A robot's upper body needs a rounded corner cover that pulls off by hand along the diagonal. From the corner's vertical axis and the floor: straight covers meet it 50 mm back along both sides, their faces 75 mm out at 206 mm height, 83 at 232 and 55 at 323. A plate at 320 mm carries two shoulder screws at (30, −33) and (−33, 30), with shoulders 5.5 mm in diameter and 4 mm high. A bracket 25 mm out on the diagonal has two grommets for 7.2 mm balls, 17 mm each side, at 292 mm. On the end face, which looks along +y, 21 mm back from the axis, sit an M18 sensor at 261 mm and an M18 switch at 294 mm, both square to it. A 54 mm signal lamp shines out along the diagonal at 260 mm. A laser scans below 184 mm. Yearly need: 600.

Everything follows the diagonal: the cover leaves that way, so the mould opens that way too, tilted 2° to draft the top flange. It is PC-ABS V0, 3 mm thick.

Two slots in the flange, 6 mm wide and open to the inside, slide under the shoulder screws. The 4 mm shoulder leaves 1 mm over the flange, so it cannot jam. Two bosses along the pull take ball studs for the grommets. Screws hold the cover down and grommets hold it in, with no tool needed.

The lamp shows through a window, 92 × 19.2 mm at the face and drafted along the pull for a bonded lens. The sensor and switch holes, 18.5 mm, lie at about 45° to the pull and would need slides, so they are drilled after moulding.

Round the bend the lower edge drops 18 mm, to 188 mm and still above the laser. It ramps back to the neighbours' line before each seam.

The part in CadQuery (millimetres):

```python
"""Shell corner."""

import math
import cadquery as cq

SHEET = 3
CORNER_X = 285
CORNER_LEG, SEAM = 50, 1
WALL, BLEND, PULL_TILT = 3, 4.5, 2  # the mould opens 2 degrees above level, which drafts the flanges
SHELL_Z = 323
SHELL = [(75, 206), (83, 232), (55, SHELL_Z), (22, SHELL_Z)]
SHELL_LEAN = math.atan2(SHELL[1][0] - SHELL[2][0], SHELL[2][1] - SHELL[1][1])
LIP_DROP, LIP_RAMP_SIDE, LIP_RAMP_END = 18, (30, 46), (17, 35)  # the corners' lower lips, and where they ramp up
SHELL_LIP = [*((r + LIP_DROP * math.tan(SHELL_LEAN), z - LIP_DROP) for r, z in SHELL[:2]), *SHELL[2:]]
GUIDE_R = 30
CORNER_SCREW = 33
GUIDE_SLOT = 6
CORNER_CATCHES, CORNER_CATCH_Z = (-17, 17), 292  # the corner plugs into two grommets of the bracket behind it
STUD_REACH = 20
CATCH_L = 8
BOSS_D = 9
BOSS_PILOT = 4
BOSS_DEPTH = 10.5
BOSS_DRAFT = 1
LENS_Z = 260
LENS = (92, 20)
LENS_R = 8
LENS_DRAFT = 0.7
SIGNAL_R = 25
FITTING_X, SONAR_Z, KNOB_Z, FITTING_D = 264, 261, 294, 18
FITTING_HOLE = FITTING_D + 0.5


def shell_r(z):
    return SHELL[1][0] - (z - SHELL[1][1]) * math.tan(SHELL_LEAN)


def facing_out(r, along, z, turn=0, tilt=PULL_TILT):
    """A place looking out along the mould's pull or at another tilt; its own y points up."""
    turned = cq.Location((0, 0, 0), (0, 0, 1), turn)
    return turned * cq.Location((r, along, z), (0, 1, 0), -tilt) * cq.Plane.named("YZ").location


def fitting(z):
    """A place square to the end face of a shell corner."""
    return facing_out(shell_r(z), CORNER_X - FITTING_X, z, 90, math.degrees(SHELL_LEAN))


CORNER_STUDS = [
    facing_out(SIGNAL_R + (CATCH_L - SHEET) / 2, along, CORNER_CATCH_Z, 45) * cq.Location((0, 0, STUD_REACH))
    for along in CORNER_CATCHES
]


def beside(path, distance):
    """The path moved to its left, with mitred corners."""
    ways = [(cq.Vector(*b) - cq.Vector(*a)).normalized() for a, b in zip(path, path[1:])]
    lefts = [cq.Vector(-way.y, way.x) for way in ways]
    moved = [
        cq.Vector(*p) + (a + b) * (distance / (1 + a.dot(b)))
        for p, a, b in zip(path, [lefts[0], *lefts], [*lefts, lefts[-1]])
    ]
    return [(p.x, p.y) for p in moved]


def blended(section):
    """A sketch from corners (r, z); one that has a third number is rounded to that radius."""
    sketch = cq.Sketch().polygon([corner[:2] for corner in [*section, section[0]]])
    for r, z, radius in (corner for corner in section if len(corner) == 3):
        sketch = sketch.reset().vertices(cq.selectors.NearestToPointSelector((r, z, 0))).fillet(radius)
    return sketch.reset()


def face_of(path, radius=BLEND):
    return [path[0], *((r, z, radius) for r, z in path[1:-1]), path[-1]]


def wall_of(path):
    """The section of a cover behind this face; its hem lies along the pull."""
    (r, z), above = path[:2]
    hem = WALL * math.dist((r, z), above) / (above[1] - z)
    drop = hem * math.tan(math.radians(PULL_TILT))
    return [
        *face_of(path),
        *face_of(beside(path, WALL), BLEND - WALL)[:0:-1],
        (r - hem - drop * (above[0] - r) / (above[1] - z), z - drop),
    ]


def corner_of(section, lip):
    """A lip's section carried round a corner; it ramps to the other section on both legs."""
    section, lip = blended(section), blended(lip)
    corner = cq.Workplane("XZ").placeSketch(lip).revolve(90, (0, 0), (0, 1))
    for plane, way, (low, high) in (("XZ", 1, LIP_RAMP_SIDE), ("YZ", -1, LIP_RAMP_END)):
        straight = cq.Workplane(plane).placeSketch(lip).extrude(way * low)
        ramp = (
            cq.Workplane(plane)
            .placeSketch(
                lip.moved(cq.Location((0, 0, way * low))),
                section.moved(cq.Location((0, 0, way * high))),
            )
            .loft(ruled=True)
        )
        end = (
            cq.Workplane(plane)
            .workplane(offset=way * high)
            .placeSketch(section)
            .extrude(way * (CORNER_LEG - SEAM / 2 - high))
        )
        corner = corner.union(straight).union(ramp).union(end)
    return corner


def cone_layer(start, end, heights):
    """A layer of the shell's corner, measured inward from its face."""
    face = [(shell_r(z), z) for z in heights]
    return (
        cq.Workplane("XZ")
        .polyline([*beside(face, start), *beside(face, end)[::-1]])
        .close()
        .revolve(90, (0, 0), (0, 1))
    )


corner = corner_of(wall_of(SHELL), wall_of(SHELL_LIP))

lens_prism = (
    cq.Workplane(cq.Plane(facing_out(shell_r(LENS_Z), 0, LENS_Z, 45)))
    .workplane(offset=-32)
    .placeSketch(cq.Sketch().rect(*LENS).vertices().fillet(LENS_R).reset())
    .extrude(44, taper=LENS_DRAFT)
)
corner = corner.cut(lens_prism)

# Slots open to the inside, along a corner's pull.
half = GUIDE_SLOT / 2
slot_plan = (
    cq.Sketch()
    .polygon([(half, -half), (half, half), (-30, half + 0.6), (-30, -half - 0.6), (half, -half)])
    .vertices(">X")
    .fillet(half - 0.25)
    .reset()
)
for x, y in ((GUIDE_R, -CORNER_SCREW), (-CORNER_SCREW, GUIDE_R)):
    plane = cq.Plane(origin=(x, y, SHELL_Z), xDir=(1, 1, 0), normal=(0, 0, 1))
    corner = corner.cut(cq.Workplane(plane).placeSketch(slot_plan).extrude(WALL + 1, both=True))

# A boss from each stud's seat to the wall, with its pilot hole; room is all that lies behind the middle of the wall.
room = cone_layer(WALL / 2, 30, (LENS_Z, SHELL_Z))
for place in CORNER_STUDS:
    boss = cq.Workplane(cq.Plane(place)).circle(BOSS_D / 2).extrude(2 * BOSS_DEPTH, taper=-BOSS_DRAFT)
    pilot = cq.Solid.makeCone(BOSS_PILOT / 2, BOSS_PILOT / 2 - 0.1, BOSS_DEPTH).moved(place)
    corner = corner.union(boss.intersect(room)).cut(cq.Workplane(obj=pilot))

for place in (fitting(SONAR_Z), fitting(KNOB_Z)):
    drill = cq.Workplane(cq.Plane(place)).workplane(offset=1).circle(FITTING_HOLE / 2).extrude(-6)
    corner = corner.cut(drill)

result = corner
```
